Four thin cables, up to 1.6 mm thick, run down the back of the curved metal arm that holds a drone's camera. They need covering against rain and snagging. The arm is milled, so they can't go inside it.

Origin at the camera ball's centre, x aft, z up. The arm is 18 mm wide and its back is an arc through (26, 55), (46, 40.5) and (66.5, 20). The cables lie side by side, 5.2 mm across in all. They leave the upper housing, a cylinder of 16 mm radius about the vertical at x = 9.5, by a port 7 mm wide from z = 56 to 60. They end over the lower housing, a cylinder of 18 mm radius about the x axis, in a groove 7 mm wide in its top, and leave at its rear face, x = 81.5. The cover never comes off in service. 120 a year.

The cover has to fit a curved back and two cylinders at once, with almost no load. Printed PA12 can take those surfaces directly, and at 120 a year it needs no mould.

It is an open-backed channel, 7 mm wide inside to match port and groove, with 0.9 mm walls. The cables lie in one layer, so along the arm the roof stays only about 2 mm off the metal. It rises near the upper housing, where the port sits higher than the arm's back, and levels out at the lower one, standing less than 1 mm above the cylinder there.

Its edges are cut to the arm's own shape and give a close line for adhesive on both sides. Bonding needs no screw holes in the arm and seals the long joint. At 8.8 mm wide, the cover leaves more than 4 mm of the arm bare on each side.

The part in CadQuery (millimetres):

```python
"""Arm loom cover. Bonded over the loom on the yaw arm's back, since a mill cannot cut a curved way inside the arm."""

import cadquery as cq

YAW_X = -5
BALL_X = -14.5
DRIVE_BORE = 30.1
YAW_AT = YAW_X - BALL_X
YAW_R, YAW_SPAN = 16, (55, 77.5)
ROLL_R, ROLL_SPAN = 18, (60.5, 81.5)
ARM_HALF, LOOM_WAY = 9, 7
YAW_ARM_BACK = [(26, 55), (46, 40.5), (66.5, 20)]


def block(x0, x1, y0, y1, z0, z1):
    return cq.Workplane("XY", origin=(x0, y0, z0)).box(x1 - x0, y1 - y0, z1 - z0, centered=False)


ROLL_GROOVE = (YAW_ARM_BACK[-1][0], 15.9)  # where it starts, and its floor
DUCT, DUCT_WALL = [(24, 61.5), (48.4, 41.1), (58.2, 32.2), (67.9, 21.3), (75, 17.9)], 0.9

end = ROLL_SPAN[1] + 2


def draw_way():
    """Side profile of the loom's way."""
    return (
        cq.Workplane("XZ")
        .moveTo(*DUCT[0])
        .lineTo(*DUCT[1])
        .threePointArc(DUCT[2], DUCT[3])
        .radiusArc(DUCT[4], -9)
        .lineTo(end, DUCT[-1][1])
        .lineTo(end, 16)
        .lineTo(66, 16)
        .lineTo(45, 38.5)
        .lineTo(DUCT[0][0], 54)
        .close()
    )


# The parts of the yaw arm that the cover sits on
arm_back = (
    cq.Workplane("XZ")
    .moveTo(*YAW_ARM_BACK[0])
    .threePointArc(*YAW_ARM_BACK[1:])
    .lineTo(YAW_ARM_BACK[-1][0], 0)
    .lineTo(0, 0)
    .lineTo(0, YAW_SPAN[0])
    .close()
    .extrude(ARM_HALF, both=True)
)
yaw_housing = (
    cq.Workplane("XY", origin=(YAW_AT, 0, YAW_SPAN[0]))
    .circle(YAW_R)
    .extrude(YAW_SPAN[1] - YAW_SPAN[0])
)
start, floor = ROLL_GROOVE
roll_housing = (
    cq.Workplane("YZ", origin=(ROLL_SPAN[0], 0, 0))
    .circle(ROLL_R)
    .extrude(ROLL_SPAN[1] - ROLL_SPAN[0])
    .cut(block(start, end, -LOOM_WAY / 2, LOOM_WAY / 2, floor, floor + 10))
)

cover = (
    draw_way()
    .offset2D(DUCT_WALL, "arc")
    .extrude(LOOM_WAY / 2 + DUCT_WALL, both=True)
    .intersect(block(YAW_AT + DRIVE_BORE / 2 + 0.1, ROLL_SPAN[1], -10, 10, 16.5, 70))
    .cut(draw_way().extrude(LOOM_WAY / 2, both=True))
    .cut(arm_back)
    .cut(yaw_housing)
    .cut(roll_housing)
)

result = cover
```
